- Turns a gear motor's rotation into the push that closes a prosthetic thumb.
- Datum: the screw's motor end; distances run toward the nut.
- Motor: flat tang 1.46 mm thick, reaching 2.5 mm in; 0.096 N m, 900 rpm.
- Thrust ball bearing, 5 x 10 x 4 mm, from 2.6 to 6.6 mm, backed by the motor's nose. It takes the working push.
- Plain washer, 5 x 9.5 x 0.6 mm, against a frame wall at 8.5 mm, for the return stroke. Wall bore 5.06 mm, to 9.6 mm.
- Bronze nut, 10 mm long, thread M4 with 0.9 mm lead; it travels from 10.6-20.6 mm to 21-31 mm.
- Push up to 290 N toward the motor. It must hold with the current off.
- Greased, inside a closed thumb, -5 to 45 °C. 600 a year.

The push has to leave the screw before it reaches the gearhead, so a flange of 9 x 1.2 mm sits between bearing and washer, with 0.12 mm of end play. A 5 mm journal on both sides of it centres bearing, washer and frame bore.

It is turned from 420 stainless in one piece, with a slot 1.5 mm wide and 3 mm deep across the end. The tang stays 0.5 mm off the slot's floor, so it passes torque and no thrust.

A relief of 2.8 mm ends the thread; 290 N there is 47 MPa. The thread climbs at 4.8°, below the friction angle of 8.5° at 0.15, so the thumb holds unpowered. The tip at 27.5 mm still leaves 6.5 mm of thread in the nut at full stroke, about seven turns.

The model, in CadQuery:

```python
"""Thumb lead screw, drawn along z with the nut toward +z. Its motor end, the brief's datum, lies at z = -41."""

import cadquery as cq

SCREW_D = 4
RELIEF = (2.8, -31.2, -29.5)
JOURNAL = 5
THRUST_HEIGHT = 4
THRUST_PLAY = 0.12
WASHER_THICK = 0.6
FLANGE_D, FLANGE_THICK, THRUST_FLOOR = 9, 1.2, -32.5
NOSE_FACE = THRUST_FLOOR - THRUST_HEIGHT - FLANGE_THICK - WASHER_THICK - THRUST_PLAY
SCREW_END, TANG, TANG_DEPTH = -41, 1.5, 3
THUMB_SCREW_TIP = -13.5
THUMB_FLANGE_Z = NOSE_FACE + THRUST_HEIGHT + FLANGE_THICK

flange = THUMB_FLANGE_Z
tip = THUMB_SCREW_TIP

r, journal, (neck, neck0, neck1), back = SCREW_D / 2, JOURNAL / 2, RELIEF, flange - FLANGE_THICK
screw = (
    cq.Workplane("XZ")
    .polyline([
        (0, SCREW_END), (journal - 0.3, SCREW_END), (journal, SCREW_END + 0.3), (journal, back),
        (FLANGE_D / 2, back), (FLANGE_D / 2, flange), (journal, flange),
        (journal, neck0), (neck / 2, neck0), (neck / 2, neck1), (r, neck1),
        (r, tip - 0.5), (r - 0.5, tip), (0, tip),
    ])
    .close()
    .revolve(360, (0, 0, 0), (0, 1, 0))
)
# takes the gearhead's tang, which stays 0.5 off its floor
screw = screw.cut(cq.Workplane("XY", origin=(0, 0, SCREW_END)).box(TANG, 2 * SCREW_D, 2 * TANG_DEPTH))

result = screw
```
